Six shielded RJ45 sockets in a row form half of a patch panel's front. Design their common body. Datum: panel face y = 0, board top z = 0, row's middle x = 0; mm.

- Six ports at 15.9 pitch; plug 11.68 x 6.6, latch upward, underside near z 4.7. The latch is 6.1 wide, then 3.25. From latch to stop faces is 5.89; the nose goes up to 2.34 further. Hold 50 N.
- Eight contacts a port, 0.45 wide at 1.02 pitch: hold their tips down at y 4, z 3.8, and apart.
- A contact carrier a port, 12.4 x 8 from y 13.7, comes from below. Its barbs' undersides are at z 12.75 (front, x ±5.2) and 11.6 (rear).
- A foil shield wraps the body; its fingers, 2.6 wide, lie beside each plug to 5 deep at z 8.15.
- Board holes 3.2 at x ±31.8, y 9.
- Panel window: z 1.85 to 16.35. Next row 95.4 away.
- -40 to 70 °C; 60,000 a year.

The plug fixes the inside, so the work lies in depth and walls. PBT-GF30 V0 is moulded in one piece: it is stiff, flame-retardant and hardly swells, which matters at a 1.02 pitch. One slide forms all six mouths.

Each mouth is 12.0 x 6.9. The latch catches behind shoulders at y 3.6, and corner stops stand at y 10.2: 6.6 for a plug of 5.89. The nose runs on to y 12.6, which gives 9.0 where 8.23 is needed. The stops are only 1.9 x 0.8, so it passes between and under them.

A sill holds the contacts' tips down, and comb slots of 0.6 keep them apart. Behind, a pocket open underneath takes each carrier; notches in the top give its barbs their ledges.

Between ports, pockets 1.4 wide core the 3.9 thick web, leaving walls of about 1.25 beside the mouths and 0.85 at the recesses for the shield's fingers. Two 3.0 pegs place the body on its board. Without pegs and feet it measures 94.8 x 22.4 x 13.2.

The model, in CadQuery:

```python
"""Jack housing."""

import cadquery as cq

PITCH, PORTS = 15.9, 6
PORT_X = [(n - (PORTS - 1) / 2) * PITCH for n in range(PORTS)]
PAIR_X = [-2 * PITCH, 0, 2 * PITCH]  # between the ports of each pair; the pegs stand at the outer two
TAIL = 2.8  # reach of the pegs below the board's top
DRAFT, PLAY = 0.5, 0.1  # of all mouldings on the board: degrees, and the room on each side of a fit
JACK_W, JACK_Y, JACK_Z = 94.8, (0.6, 23), (2.5, 15.7)
MOUTH_Z = 4.7
MOUTH = [(12, 6.9), (6.4, 8.8), (4.3, 10.2)]  # width and height of the plug's, the latch's and its tail's way
LATCH_Y, STOP_Y = 3.6, 10.2  # latch shoulders and plug stops
STOP_W, STOP_H = 1.9, 0.8  # a stop stands in each corner on the latch's side
NOSE_Y, POCKET_Y = 12.6, 13.6  # faces of the rear wall: the plug's nose reaches up to 2.34 past the stops
SPRING_BAY_W, SPRING_BAY_Y, SPRING_BAY_Z = 8.8, 1.8, 7.6
SILL_Y, SILL_Z = 4, 3.8  # rear edge and underside of the sill, against which the springs' tips are preloaded
COMB_SLOT, COMB_LEAD, COMB_Y, COMB_Z = 0.6, 0.1, 4.8, 3.2  # the comb's teeth stand out behind and under the sill
JACK_WALL = 1.2
CORING = [(6.6, 11, 3), (1.4, 19.8, 11.8)]  # width, length and depth, between the ports
JACK_PEG_D, JACK_FOOT_D, JACK_PEG_Y = 3, 4.6, 9
CONTACT_PITCH = 1.02
PIN_X = {n: (4.5 - n) * CONTACT_PITCH for n in range(1, 9)}
CARRIER = (12.4, 8, 4.1)
CARRIER_Y = POCKET_Y + PLAY
CARRIER_BACK = CARRIER_Y + CARRIER[1]
HOOK = (3, 0.9, 7.5)
HOOK_WAY = HOOK[0] + 1
BARB_Z = CARRIER[2] + HOOK[2]
FRONT_HOOK_X = (-5.2, 5.2)
FRONT_NOTCH = (2, 1.3, CORING[0][2])
FOIL = 0.2  # also the radius of its bends
FINGER_W = 2.6
FINGER_L = 5
FINGER_RELIEF = 0.4
FINGER_Z = MOUTH_Z + MOUTH[0][1] / 2
BACK = (True, False, False)
REARWARD = cq.Plane(origin=(0, JACK_Y[0], 0), xDir=(-1, 0, 0), normal=(0, 1, 0))  # from the housing's front
DOWNWARD = cq.Plane(origin=(0, 0, JACK_Z[1]), xDir=(-1, 0, 0), normal=(0, 0, -1))  # from the housing's top


def tapered(plane, points, width, depth, height):
    """Blocks with draft, standing on the plane with the middle of their fronts at the points."""
    return (
        cq.Workplane(plane)
        .pushPoints([(x, y + depth / 2) for x, y in points])
        .rect(width, depth)
        .extrude(height, taper=DRAFT)
    )


def mirrored(half):
    """An outline from its right half."""
    return half + [(-x, y) for x, y in reversed(half)]


def plug_cores():
    """The room of the six plugs."""
    recess = FINGER_W + 2 * FINGER_RELIEF  # for the shield's fingers
    nose = [(MOUTH[0][0], MOUTH[0][1] - STOP_H), (MOUTH[0][0] - 2 * STOP_W, MOUTH[0][1])]  # under and between the stops
    cores = tapered(
        REARWARD,
        [(x, FINGER_Z - recess / 2) for x in PORT_X],
        MOUTH[0][0] + 4 * FOIL,
        recess,
        FINGER_L + 2 * FOIL,
    )
    for (width, height), stop in zip(MOUTH + nose, (STOP_Y, NOSE_Y, LATCH_Y, NOSE_Y, NOSE_Y)):
        cores = cores.union(tapered(REARWARD, [(x, MOUTH_Z) for x in PORT_X], width, height, stop - JACK_Y[0]))
    return cores


def spring_cores():
    """The room of the springs and their carriers, open underneath."""
    pocket, slot = (CARRIER[0] + 2 * PLAY, CARRIER[1] + 2 * PLAY), COMB_SLOT / 2
    ports = [(x, 0) for x in PORT_X]
    cores = (
        cq.Workplane("XY", origin=(0, POCKET_Y, JACK_Z[0]))
        .pushPoints(ports)
        .box(*pocket, CARRIER[2] - JACK_Z[0], centered=BACK)
    )
    cores = cores.union(
        tapered(
            cq.Plane(origin=(0, POCKET_Y, CARRIER[2]), xDir=(1, 0, 0), normal=(0, 0, 1)),
            ports,
            *pocket,
            JACK_Z[1] - JACK_WALL - CARRIER[2],
        )
    )
    for front, top in ((SPRING_BAY_Y, COMB_Z), (COMB_Y, SPRING_BAY_Z)):
        cores = cores.union(
            cq.Workplane("XY", origin=(0, front, JACK_Z[0]))
            .pushPoints(ports)
            .box(SPRING_BAY_W, CARRIER_Y - front, top - JACK_Z[0], centered=BACK)
        )
    for front, top in ((SPRING_BAY_Y, SILL_Z), (SILL_Y, SPRING_BAY_Z)):
        gap = (
            cq.Workplane("XZ", origin=(0, COMB_Y, 0))
            .polyline(mirrored([(slot + COMB_LEAD, COMB_Z), (slot, COMB_Z + 3 * COMB_LEAD), (slot, top)]))
            .close()
            .extrude(COMB_Y - front)
            .val()
        )
        cores = cores.union(
            cq.Workplane("XY")
            .pushPoints([(x + u, 0) for x in PORT_X for u in PIN_X.values()])
            .eachpoint(lambda loc: gap.moved(loc))
        )
    return cores


# the sides and the back have draft, the front is upright
housing = tapered(
    cq.Plane(origin=(0, 0, JACK_Z[0]), xDir=(1, 0, 0), normal=(0, 0, 1)),
    [(0, 0)],
    JACK_W,
    JACK_Y[1],
    JACK_Z[1] - JACK_Z[0],
).cut(cq.Workplane("XY").box(JACK_W + 2, JACK_Y[0], JACK_Z[1] + 1, centered=BACK))

housing = housing.cut(  # windows behind the latch shoulders
    cq.Workplane(DOWNWARD)
    .pushPoints([(x, LATCH_Y) for x in PORT_X])
    .box(MOUTH[1][0], NOSE_Y - LATCH_Y, JACK_Z[1] - MOUTH_Z - MOUTH[1][1] + FOIL, centered=BACK)
)
for pocket in CORING:
    housing = housing.cut(
        tapered(DOWNWARD, [(x + PITCH / 2, JACK_Y[0] + JACK_WALL) for x in PORT_X[:-1]], *pocket)
    )
housing = housing.cut(  # notches for the carriers' barbs
    tapered(
        DOWNWARD,
        [(x, CARRIER_BACK - 2 * PLAY) for x in PORT_X],
        HOOK_WAY,
        2 * JACK_WALL,
        JACK_Z[1] - BARB_Z + PLAY,
    )
)
housing = housing.cut(tapered(DOWNWARD, [(x + u, NOSE_Y) for x in PORT_X for u in FRONT_HOOK_X], *FRONT_NOTCH))
housing = housing.cut(plug_cores()).cut(spring_cores())

pegs = (
    cq.Workplane("XY", origin=(0, 0, -TAIL))
    .pushPoints([(x, JACK_PEG_Y) for x in PAIR_X[::2]])
    .circle(JACK_PEG_D / 2)
    .extrude(TAIL + JACK_Z[0])
    .faces("<Z")
    .edges()
    .chamfer(0.4)
)
feet = (
    cq.Workplane("XY")
    .pushPoints([(x, JACK_PEG_Y) for x in PAIR_X[::2]])
    .circle(JACK_FOOT_D / 2)
    .extrude(JACK_Z[0])
)

result = housing.union(pegs).union(feet)
```
